A bench chiller's electrical bay needs a back and a floor that part it from the cold, damp bath behind, and that carry 65 N from the front of the bath's shelf. With x from the centre line, y back from the cabinet's front face and z up from the bench, it stands on a condenser casing (top z 285, y 28 to 100, M4 studs at x ±50, y 38), and meets the shelf's rim (y 71.5, screws x ±74, z 393) and the front panel's tongue (back face y 19, screws x ±25, z 298). A power board fixes at x ±59, z 373 and 419, and x 18, z 349; cables in 20 mm grommets pass at x -50, -10 and 30, z 308, and x 80, z 360, and an M4 earth lead ends at x 20, z 525. Walls at x ±104, the deck at z 558 and foam at y 72.5 bound it; 400 a year.

One folded sheet can be the bay's back and floor and also the shelf's front support. I use 1.5 mm galvanised steel, laser cut and bent.

The back plate stands at y 70 to 71.5, flat against the shelf's rim and 1 mm clear of the foam. The casing's top lies directly under it, so the shelf's 65 N goes straight down the plate. It is 204 mm wide and reaches z 550, which leaves 2 mm at each wall and 8 mm under the deck.

The floor runs forward 52.5 mm and is 150 mm wide. Two 4.8 mm holes drop over the casing's studs. Its front edge turns up to z 306, with its face at y 19, and gives the front panel's screws two 3.2 mm holes to bite in.

Five 4.2 mm holes take pressed-in standoffs, which hold the board 8.5 mm off the plate. Cables pass only through the four 20 mm holes, where grommets keep the cut edge off their insulation.

The part in OpenSCAD (millimetres):

```openscad
// Bulkhead. Back and floor of the electrical bay; it stands on the condenser and carries the shelf.

$fn = 96;

SIDES = [-1, 1];
HALF_W = 105;
CHASSIS_T = 1.5;  // chassis, bent to an inside radius of its thickness
SEAM_X = 78;
RETURN = 19;
TAP_CLEAR = 4.8;
TAP_PILOT = 3.2;
STUD_D = 4;
STANDOFF_D = 4.2;
FRONT_BOND_Z = 525;
SHELF_Z = 407;
BULKHEAD_Y = 70;
BULKHEAD_TOP = 550;
HIGH_SCREW_Z = SHELF_Z - 14;
SHELF_SCREW_X = 74;
SILL_SCREW_X = 25;
SILL_SCREW_Z = 298;
GROMMETS = [[-50, 308], [-10, 308], [30, 308], [80, 360]];
CASING_TOP = 285;
CASING_FIX_X = 50;
CASING_STUD_Y = 38;
POWER_Z = 385;
POWER_HOLES = [[-59, 34], [59, 34], [-59, -12], [59, -12], [18, -36]];

SILL_TOP = SILL_SCREW_Z + 8;
eps = 0.1;

// Upright section with its two lower corners rounded.
module trough(y0, y1, z0, z1, r) {
    hull() {
        for (y = [y0 + r, y1 - r])
            translate([y, z0 + r]) circle(r);
        translate([y0, z0 + r]) square([y1 - y0, z1 - z0 - r]);
    }
}

// Floor of the bay, folded up at the sill and at the back.
module folded_floor() {
    translate([3 - SEAM_X, 0, 0])
        rotate([90, 0, 90])
            linear_extrude(2 * SEAM_X - 6)
                difference() {
                    trough(RETURN, BULKHEAD_Y + CHASSIS_T,
                           CASING_TOP, SILL_TOP, 2 * CHASSIS_T);
                    trough(RETURN + CHASSIS_T, BULKHEAD_Y,
                           CASING_TOP + CHASSIS_T, SILL_TOP + eps, CHASSIS_T);
                }
}

module back() {
    translate([3 - HALF_W, BULKHEAD_Y, CASING_TOP + 4])
        cube([2 * HALF_W - 6, CHASSIS_T, BULKHEAD_TOP - CASING_TOP - 4]);
}

// Round hole through an upright sheet whose front face is at y.
module pierce(x, y, z, d) {
    translate([x, y + CHASSIS_T / 2, z])
        rotate([90, 0, 0])
            cylinder(h = CHASSIS_T + 2, d = d, center = true);
}

difference() {
    union() {
        folded_floor();
        back();
    }

    for (p = GROMMETS)
        pierce(p[0], BULKHEAD_Y, p[1], 20);

    for (p = POWER_HOLES)
        pierce(p[0], BULKHEAD_Y, POWER_Z + p[1], STANDOFF_D);

    pierce(20, BULKHEAD_Y, FRONT_BOND_Z, STUD_D);

    for (s = SIDES) {
        pierce(s * SHELF_SCREW_X, BULKHEAD_Y, HIGH_SCREW_Z, TAP_CLEAR);

        translate([s * CASING_FIX_X, CASING_STUD_Y, CASING_TOP - 1])
            cylinder(h = CHASSIS_T + 2, d = TAP_CLEAR);

        pierce(s * SILL_SCREW_X, RETURN, SILL_SCREW_Z, TAP_PILOT);
    }
}
```
